Lay out the bare board, its outline and holes, for the controller of a micro servo. With the output axis as origin and x toward the motor, the room in the case runs from x = -5.1 to the motor's flat at x = 7.6 and is 10.2 mm wide, less two screw posts of 1.5 mm radius at x = -4.7, y = ±4.7; ribs grip the board's edges in a gap of 0.95 mm. Three potentiometer legs, 0.5 mm thick, come through at x = 4.6, y = -2, 0 and 2, a three-core lead arrives from the -x end, and two thin wires go on to the motor's tags, one on each side; 20,000 a year.

The gap between the ribs sets the thickness: a standard 0.8 mm FR4 board leaves 0.15 mm of play. The outline is 11.9 x 9.8 mm, which keeps 0.2 mm to the side walls and 0.6 mm to the motor. Two notches of 1.75 mm radius pass the screw posts with 0.25 mm to spare, and all corners are rounded to 0.5 mm for the router.

The potentiometer's legs go straight into 0.7 mm holes, which saves three wires and gives each leg 0.1 mm all round to find its way in. The lead's three holes, 0.6 mm, lie in a row at x = -2.4, close to where the lead enters, 1.7 mm apart. The motor's two holes sit at x = 5.9, y = ±3.7, by the motor and on the side of each tag, so the wires stay short and don't cross. The board is etched, drilled and routed in a panel.

The part in FreeCAD (millimetres):

```python
"""Control board."""

import math

import FreeCAD as App
import Part
from FreeCAD import Vector

CASE_L = 22.8
CASE_W = 12.2
AXIS_END = 6.1  # output axis from the cable end
CASE_X = CASE_L / 2 - AXIS_END
SCREW_INSET, POST_R = 1.4, 1.5
SCREWS = [(CASE_X + i * (CASE_L / 2 - SCREW_INSET), j * (CASE_W / 2 - SCREW_INSET)) for i in (-1, 1) for j in (-1, 1)]
POT_LEGS = [(4.6, y) for y in (-2.0, 0, 2.0)]
BOARD_X0 = -4.9
BOARD_X1 = 7.0
BOARD_W = 9.8
BOARD_T = 0.8
BOARD_NOTCH_R, BOARD_R = POST_R + 0.25, 0.5  # notches round two screw posts
LEAD_PADS = [(-2.4, y) for y in (1.7, 0, -1.7)]  # ground, supply, command
MOTOR_PADS = [(5.9, y) for y in (-3.7, 3.7)]
WIRE_HOLE, LEG_HOLE = 0.6, 0.7

# where the notches meet the long sides and the end of the board
screw_x, screw_y = SCREWS[1]
half_w = BOARD_W / 2
notch_x = screw_x + math.sqrt(BOARD_NOTCH_R**2 - (half_w - screw_y) ** 2)
notch_y = screw_y - math.sqrt(BOARD_NOTCH_R**2 - (BOARD_X0 - screw_x) ** 2)
mid_x = screw_x + BOARD_NOTCH_R * math.cos(math.radians(45))
mid_y = screw_y - BOARD_NOTCH_R * math.sin(math.radians(45))

p1 = Vector(notch_x, -half_w, 0)
p2 = Vector(BOARD_X1, -half_w, 0)
p3 = Vector(BOARD_X1, half_w, 0)
p4 = Vector(notch_x, half_w, 0)
p5 = Vector(BOARD_X0, notch_y, 0)
p6 = Vector(BOARD_X0, -notch_y, 0)
outline = Part.Wire([
    Part.LineSegment(p1, p2).toShape(),
    Part.LineSegment(p2, p3).toShape(),
    Part.LineSegment(p3, p4).toShape(),
    Part.Arc(p4, Vector(mid_x, mid_y, 0), p5).toShape(),
    Part.LineSegment(p5, p6).toShape(),
    Part.Arc(p6, Vector(mid_x, -mid_y, 0), p1).toShape(),
])
board = Part.Face(outline).extrude(Vector(0, 0, BOARD_T))
corners = [e for e in board.Edges if e.BoundBox.ZLength > BOARD_T / 2]
board = board.makeFillet(BOARD_R, corners)

holes = [Part.makeCylinder(WIRE_HOLE / 2, BOARD_T + 2, Vector(x, y, -1)) for x, y in LEAD_PADS + MOTOR_PADS]
holes += [Part.makeCylinder(LEG_HOLE / 2, BOARD_T + 2, Vector(x, y, -1)) for x, y in POT_LEGS]
board = board.cut(holes)

result = board
Part.show(result)
```
